Needed: the seal for the upright edges of a cabinet door, which keeps dry nitrogen in and room air out.

- Bonded to a land on the door, 27 mm wide and 746 mm long, measured from the door's outer edge; it is flat for 24 mm, and then its inner edge rounds away with a radius of 3 mm
- Closes against a flat steel frame that lies 12 mm from the land when the door is latched
- Joins the seals of the top and bottom edges at square corners, without a gap
- Must follow unevenness of a few millimetres in a welded door and frame
- Holds 10 to 100 Pa
- The seal of all four edges together may load the latch, 967 mm from the hinge axis, with at most 168 N
- Survives a slammed door; there is no other stop
- Clean, dry gas on one side: no silicone, and no air pumped towards the stored photomasks
- 480 pieces a year

A solid strip squeezed by several millimetres would be far too stiff for the latch, so the seal is a hollow bulb. It stands 16 mm free and is pressed to 12, which gives 4 mm to follow an uneven frame. With 1 mm walls in EPDM of about 50 Shore A, I estimate 120 N at the latch; that is to be tested.

The bulb takes the outer 17 mm of a 4 mm thick base, which is as wide as the land and gives the glue its area. Beside it, nearer the door's middle, stands a second bulb, 7 mm wide and 11 mm high. With the door latched it is 1 mm clear of an even frame, and adds no force until a slam drives the door further in. Where door and frame come more than 1 mm too close, it touches and loads the latch as well, so the test of the 120 N must include such spots.

The inner 3 mm of the base, under the second bulb's inner wall, lie over the land's rounded edge, which falls away by 0.8 to 3 mm under that wall. With a flat underside, only overhanging rubber would bear the wall in a slam. So the base has a lip underneath, which follows the rounding 1.5 mm deep and is bonded to it; a filling of glue would lie open to the clean gas along the whole seal. The lip is 0.4 mm thick at its end. Taken the full 3 mm down, it would run out to a feather edge, which is hard to extrude whole. The last 0.4 mm of the 1 mm wall still overhangs, but on rubber 5.5 mm deep.

The seals of the top and bottom edges need the same lip, or the corners would not match. That is asked of their designer.

Trapped air would stiffen the wide bulb. Five 2 mm holes, 140 mm apart, let it breathe through the outer side, to the room and not to the masks.

The section is constant and 480 x 0.746 = 358 m are needed a year, so it is extruded, then cut at 45° for bonded corners.

CAD program (FreeCAD, mm):

```python
"""Short door seal, drawn lying down: x runs along the upright edge, y inward from the door's outer edge, and z from the land to the frame."""

import math
import FreeCAD as App
import Part
from FreeCAD import Vector

DOOR_H = 746
DOOR_RIM = 27
SEAL_FREE = 16
SEAL_BASE = 4
LAND_R = 3  # the land's inner edge is rounded
SEAL_LIP = 1.5  # depth of the lip in that rounding; any deeper, its end would be too thin to extrude
SEAL_WALL = 1
SEAL_BULBS = [(0, 17, SEAL_FREE, 7), (20, DOOR_RIM, 11, 3)]  # from and to the door's edge, height, radius
SEAL_VENT, SEAL_VENT_Z, SEAL_VENT_PITCH = 2, 6.5, 140  # the wide bulb breathes to the room
UP = Vector(0, 0, 1)
RIGHT = Vector(1, 0, 0)
REAR = Vector(0, 1, 0)


def seal_base(length):
    """As wide as the land, with a lip underneath that follows the land's rounded edge."""
    def p(y, z):
        return Vector(-length / 2, y, z)

    def rounding(angle):
        return p(DOOR_RIM - LAND_R + LAND_R * math.sin(angle), LAND_R * math.cos(angle) - LAND_R)

    turn = math.acos(1 - SEAL_LIP / LAND_R)
    edges = [
        Part.LineSegment(p(0, 0), rounding(0)),
        Part.Arc(rounding(0), rounding(turn / 2), rounding(turn)),
        Part.LineSegment(rounding(turn), p(DOOR_RIM, -SEAL_LIP)),
        Part.LineSegment(p(DOOR_RIM, -SEAL_LIP), p(DOOR_RIM, SEAL_BASE)),
        Part.LineSegment(p(DOOR_RIM, SEAL_BASE), p(0, SEAL_BASE)),
        Part.LineSegment(p(0, SEAL_BASE), p(0, 0)),
    ]
    face = Part.Face(Part.Wire([edge.toShape() for edge in edges]))
    return face.extrude(RIGHT * length)


def seal_profile(length):
    """A wide hollow bulb along the door's edge seals; a lower, stiffer one inside it takes a slam."""
    def bulb(start, end, low, high, r):
        def p(y, z):
            return Vector(-length / 2, y, z)

        k = r * math.sqrt(0.5)
        edges = [
            Part.LineSegment(p(start, low), p(end, low)),
            Part.LineSegment(p(end, low), p(end, high - r)),
            Part.Arc(p(end, high - r), p(end - r + k, high - r + k), p(end - r, high)),
            Part.LineSegment(p(end - r, high), p(start + r, high)),
            Part.Arc(p(start + r, high), p(start + r - k, high - r + k), p(start, high - r)),
            Part.LineSegment(p(start, high - r), p(start, low)),
        ]
        face = Part.Face(Part.Wire([edge.toShape() for edge in edges]))
        return face.extrude(RIGHT * length)

    profile = seal_base(length)
    for start, end, high, r in SEAL_BULBS:
        profile = profile.fuse(bulb(start, end, SEAL_BASE, high, r))
        profile = profile.cut(bulb(start + SEAL_WALL, end - SEAL_WALL, SEAL_BASE, high - SEAL_WALL, r - SEAL_WALL))
    return profile.removeSplitter()


def seal_vents(length):
    count = int(length // SEAL_VENT_PITCH)
    return [Vector((i - (count - 1) / 2) * SEAL_VENT_PITCH, 0, SEAL_VENT_Z) for i in range(count)]


length = DOOR_H

seal = seal_profile(length)
for end in (-length / 2, length / 2):
    corners = [Vector(end, 0, -LAND_R), Vector(end, DOOR_RIM, -LAND_R), Vector(end - math.copysign(DOOR_RIM, end), DOOR_RIM, -LAND_R)]
    mitre = Part.Face(Part.makePolygon(corners + corners[:1]))
    seal = seal.cut(mitre.extrude(UP * (2 * SEAL_FREE)))
for vent in seal_vents(length):
    seal = seal.cut(Part.makeCylinder(SEAL_VENT / 2, 2 * SEAL_WALL, vent, REAR))

result = seal.removeSplitter()
Part.show(result)
```
